- Gives a shaft seal something to run on at the foot of a camera lift's screw, keeps oil off the brake below, and lets a switch count the screw's turns.
- Datum: lower end face, against a lock nut; heights go up. The inner ring of a taper bearing bears on the top, at 14 mm.
- The shaft is 20 mm across.
- The seal is 30 × 52 × 7; its lip touches at 12.2 mm.
- An inductive switch, 8 mm across, looks at the rim from the side at a height of 1.5 mm. Its face is 25 mm from the axis. It needs at least six pulses a turn.
- The bore around is 52 mm.
- Up to 1,800 rpm, greasy. The nut's clamping force goes through this part.
- 4 a year.

A seal lip at 1,800 rpm rubs at 2.8 m/s on a 30 mm land, so wear should fall on a ring that can be replaced, not on the screw. The ring also carries the nut's force to the bearing. I turn it from 42CrMo4, which takes both once its land is hardened, and is magnetic enough for any inductive switch. The land is induction-hardened to at least 45 HRC, then plunge-ground to Ra 0.2–0.8 µm. Left as turned, it would wear fast, and its fine spiral could pump oil past the lip.

The lower end is a flange, 48 mm across and 3 mm thick. It throws oil outward before it can creep down the shaft, and passes the switch with 1 mm of gap.

Six notches are milled in its rim, 4 mm deep and about 12 mm wide, with some 13 mm of metal between. Both are wider than the 8 mm switch, so each pulse is clean.

The land runs up to 13.3 mm, about 1 mm past the lip, and above it a 0.7 mm radius opens the lip when the sleeve is pushed in from below. A 1.5 mm taper there would end the land at 12.5 mm, less than 0.3 mm past the lip. That is too little: the bearing's width alone can set the sleeve 0.2 mm lower, and the seal's width varies too, so the lip might run on the taper's edge and let oil down to the brake. The lip points up, the way the sleeve goes in, so a smooth radius is enough to open it. The bore has 0.04 mm of play on the shaft.

CAD program (build123d, mm):

```python
"""Seal sleeve. The seal runs on it. Its flange throws oil off the shaft, and the notches give the screw's switch its pulses."""

from build123d import *

LEAD_IN = 0.5
JOURNAL = 20
SCREW_SEAL = (30, 52, 7)
SLEEVE_L, SLINGER, SLINGER_NOTCHES = 14, (48, 3), 6
ON_FACE = (Align.CENTER, Align.CENTER, Align.MIN)


def turned(*profile, mode=Mode.ADD):
    """Revolves (radius, z) corners about z."""
    with BuildSketch(Plane.XZ) as half:
        Polygon(*profile, align=None)
    revolve(half.sketch, axis=Axis.Z, mode=mode)


(d, thick), hole, land = SLINGER, JOURNAL / 2 + 0.02, SCREW_SEAL[0] / 2
with BuildPart() as ring:
    turned((hole, 0), (d / 2, 0), (d / 2, thick), (land, thick), (land, SLEEVE_L), (hole + LEAD_IN, SLEEVE_L), (hole, SLEEVE_L - LEAD_IN))
    fillet(ring.faces().sort_by(Axis.Z)[-1].outer_wire().edges(), 0.7)  # opens the seal's lip
    with PolarLocations(d / 2 + 3, SLINGER_NOTCHES, 30):
        Cylinder(7, thick, align=ON_FACE, mode=Mode.SUBTRACT)

result = ring.part
```
